The condenser of a small chiller must pass about 550 W from refrigerant tubes to room air at 25 °C, drawn through by a 35 W fan of 180 mm. Ten copper tubes of 8 mm lie in one upright row at 27 mm pitch, centred on the pack, and are expanded to 8.2 mm after they have been slid in. End plates stand 190 mm apart inside, the fan's shroud has a mouth of 188 × 268 mm directly behind, and 40 mm of depth is free in front of it; the air is filtered but carries some lint, and 1,500 packs are wanted per year.

The air side limits this heat exchange, so surface matters most. I use 64 fins of 32 × 270 mm, which cover the shroud's mouth. Both faces together give 64 × 2 × 8,118 mm² = 1.04 m², or about 530 W/m².

The fins are 0.2 mm aluminium 3003-H14, which conducts well and is soft enough to stamp with collars. At 3 mm pitch the gaps are 2.8 mm, wide enough for fine lint to pass and for a modest fan. The stack is 189.2 mm long and fits between the end plates.

Each fin has ten holes of 8.15 mm with collars that reach the next fin and set the pitch without spacers; the last fin is plain. The 8 mm tubes slide through with 0.15 mm of play. Expanded to 8.2 mm they press on the collars, and that contact carries the heat.

The model, in FreeCAD:

```python
"""Fin pack, lying on its first fin at z = 0: the tubes run along z, their upright row lies along y, and the air passes along x."""

import FreeCAD as App
import Part
from FreeCAD import Vector

FIN, FIN_PITCH, FINS, FIN_SIZE, FIN_HOLE = 0.2, 3, 64, (32, 270), 8.15
LEVEL_PITCH, HAIRPINS = 27, 5
TUBE_HOLES = [(0, (k + 0.5 - HAIRPINS) * LEVEL_PITCH) for k in range(2 * HAIRPINS)]


def cylinders(diameter):
    """One upright cylinder per tube hole, a fin pitch high."""
    return [Part.makeCylinder(diameter / 2, FIN_PITCH, Vector(x, y, 0)) for x, y in TUBE_HOLES]


def make_fin_pack():
    width, length = FIN_SIZE
    plate = Part.makeBox(width, length, FIN, Vector(-width / 2, -length / 2, 0))
    bores = cylinders(FIN_HOLE)
    last = plate.cut(bores).Solids[0]
    # collars reach the next fin
    collars = cylinders(FIN_HOLE + 2 * FIN)
    fin = plate.fuse(collars).removeSplitter().cut(bores).Solids[0]
    # the bores stay divided fin by fin, so the pack is not refined
    return fin.multiFuse([(fin if k < FINS - 1 else last).translated(Vector(0, 0, k * FIN_PITCH)) for k in range(1, FINS)])


result = make_fin_pack()
Part.show(result)
```
